The narrow deck of a stair climber has two 25 mm square side rails with 132 mm between their inner faces, and a steel sheet lies flush on top of them. Near the front, one 100 mm wheel under the middle of the deck carries up to 2.1 kN while the loaded machine rolls on a level floor. Its axle lies 111.5 mm below the rails' axis, in two 3 mm fork plates that stand 36 mm apart and are welded on from below. Design the member that takes the wheel's load to the rails and also supports the sheet. We build 300 machines a year, each with one.

A short beam between the rails does both jobs. If it has the rails' own height, its top lies flush and the deck sheet can be welded to it directly.

Sawn 25 x 25 x 2 tube in S235 fits. Its length is the 132 mm between the rails, with both ends cut square. The fork plates bring 1.05 kN each, 19.5 mm from the middle. With the ends taken as free to turn, the bending is 1.05 kN x 46.5 mm = 49 N m, and 49 / 1.27 cm³ gives 39 MPa.

A flat bar of the same height and weight would bend more easily, and it would twist when the wheel meets a door sill and pushes the fork backward. A closed tube resists that twist. It has no holes: forks, rails and sheet are all welded to plain faces.

The part in OpenSCAD (millimetres):

```openscad
// Deck brace.

$fn = 96;

BAR = 25;
wall = 2;
r = 2;
DECK_HALF = 91;
length = 2 * (DECK_HALF - BAR);

module box_section(w, h, wall, r) {
    difference() {
        offset(r) square([w - 2 * r, h - 2 * r], center = true);
        square([w - 2 * wall, h - 2 * wall], center = true);
    }
}

// A length of stock along z from 0.
linear_extrude(length) box_section(BAR, BAR, wall, r);
```
